Four feet carry an 84 kg console on top of a steel cabinet, and they must level it. Design one foot.

Heights are from the cabinet's 2 mm stainless deck. The console's floor is at 50. An M12 stud is fixed in that floor and runs down through the foot and a 13.5 hole in the deck, where a nut pulls the console down. The foot's height has to be adjustable on the stud, and locked with a thin M12 nut, 18 across flats and 6 high. Leave at least 15 above that nut for a spanner.

Worst load on one foot: 700 N down, with the console leaned on and rocking on two feet. The deck must not be scratched. Spilt solvent is possible. 120 a year.

The stud is already there, so I let the foot be its own adjusting nut: a polypropylene disc, turned from rod and tapped M12 right through. Turning it raises or lowers the console by 1.75 a turn. The plastic does not scratch the deck and stands solvent.

It is 56 in diameter. With its rounded lower edge it bears on about 2,150 mm², so 700 N gives 0.33 MPa, and it covers the deck's hole generously.

It is 28 high. A recess in the top, 38 across and 3 deep, takes the lock nut, which then ends at 31 and leaves 19 below the console for a spanner. Under the recess 25 of thread remains, about fourteen turns, enough for a soft material if the nut under the deck is tightened gently, since its pull passes through the foot too. At 5 N·m it pulls with about 5 / (0.2 × 0.012) = 2,100 N. With the 700 N that makes 2,800 N: 1.3 MPa on the deck and about 4 MPa of shear in the plastic thread, which it bears. The 50 N·m of a steel joint would pull with 21,000 N and strip it, at about 28 MPa. So tighten that nut to 5 N·m and no more.

A 6 mm hole in the rim, 15 deep and 9 above the deck, takes a tommy bar, since a smooth disc under load cannot be turned by hand.

CAD program (build123d, mm):

```python
"""Console pad."""

from build123d import *

PAD_D, PAD_H, PAD_SEAT = 56, 28, 25
TOMMY_D = 6
TOMMY_Z = 9
TOMMY_DEPTH = 15
UP = (Align.CENTER, Align.CENTER, Align.MIN)
CUT = Mode.SUBTRACT
X = Vector(1, 0, 0)


def outline(*corners):
    """A closed sketch through (x, y) or (x, y, radius); a negative radius is a chamfer."""
    with BuildSketch() as sketch:
        Polygon(*[corner[:2] for corner in corners], align=None)
        for x, y, radius in [corner for corner in corners if len(corner) == 3]:
            vertex = sketch.vertices().sort_by_distance((x, y, 0))[0]
            fillet(vertex, radius) if radius > 0 else chamfer(vertex, -radius)
    return sketch.sketch


def turned(*profile, mode=Mode.ADD):
    """Revolves a profile of (radius, z) about Z."""
    revolve(Plane.XZ * outline(*profile), Axis.Z, mode=mode)


def boss(d, at, way, length, mode=Mode.ADD):
    with Locations(Plane(at, z_dir=way)):
        Cylinder(d / 2, length, align=UP, mode=mode)


def bore(d, at, way, depth):
    boss(d, at, way, depth, CUT)


with BuildPart() as part:
    turned((0, 0), (PAD_D / 2, 0, 1), (PAD_D / 2, PAD_H, 1.5), (19, PAD_H), (19, PAD_SEAT), (0, PAD_SEAT))
    Hole(12 / 2)
    bore(TOMMY_D, (PAD_D / 2, 0, TOMMY_Z), -X, TOMMY_DEPTH)  # for a tommy bar

result = part.part
```
